A breaker's toggle is thrown by a swinging steel bail that hangs on one side only, and this pivot must keep the bail square. The pivot stands in a 10 mm hole through a 10 mm aluminium bracket; the bail, 4 mm thick with a 14 mm hole, swings 32° against the bracket's face, where both have flat bosses of 15 mm radius. If a contact has welded, a hand on the switch handle puts 500 N on the toggle, 66 mm to the side of that face. An insulating sheet stands 7.1 mm from the face on the bail's side. It is worked by hand, greased, in dry indoor air; plan for 3,000 a year.

The hard case is the twist: 500 N x 66 mm is 33 N·m, and one pivot has to hold it. A wide head does this better than a long shoulder, since the bail is only 4 mm thick. The head is 24 mm across, so the twist is taken between its edge and the opposite edge of the boss, 12 + 15 = 27 mm apart, with about 1.2 kN. That force bends the 10 mm tail to roughly 150 MPa.

The shoulder is 13.95 mm in a 14 mm hole and 4.1 mm long for a 4 mm plate. The 0.1 mm of end play lets the bail lean about 0.25 mm at the toggle (0.1 x 66 / 27). Turning holds these fits.

Zinc-plated C10C lets the tail be staked to a 13 mm head behind the bracket. The main head is 2.6 mm thick, which leaves 0.4 mm to the insulating sheet.

CAD program (OpenSCAD, mm):

```openscad
// Bail rivet. The bail overhangs its one pivot: a wide head with little end play keeps it square

$fn = 96;

UPSET = 1.2;
BAIL_T = 4;                 // the toggle's force twists bail and bracket, with 33 N m at the face between them if a contact has welded
BAIL_BRACKET_T = 10;
BAIL_PIVOT = 14;
BAIL_TAIL = 10;
BAIL_HEAD = [24, 2.6];      // diameter, height

grip = BAIL_BRACKET_T;
shoulder = BAIL_T + 0.1;
head = BAIL_HEAD[0];
high = BAIL_HEAD[1];

// A turned piece along z: each step is [diameter, where it ends].
module stepped(start, steps) {
    rotate_extrude()
        polygon([
            [0, start],
            for (i = [0 : len(steps) - 1])
                each [
                    [steps[i][0] / 2, i == 0 ? start : steps[i - 1][1]],
                    [steps[i][0] / 2, steps[i][1]]
                ],
            [0, steps[len(steps) - 1][1]]
        ]);
}

stepped(-grip - UPSET, [
    [BAIL_TAIL + 3, -grip],
    [BAIL_TAIL, 0],
    [BAIL_PIVOT - 0.05, shoulder],
    [head, shoulder + high]
]);
```
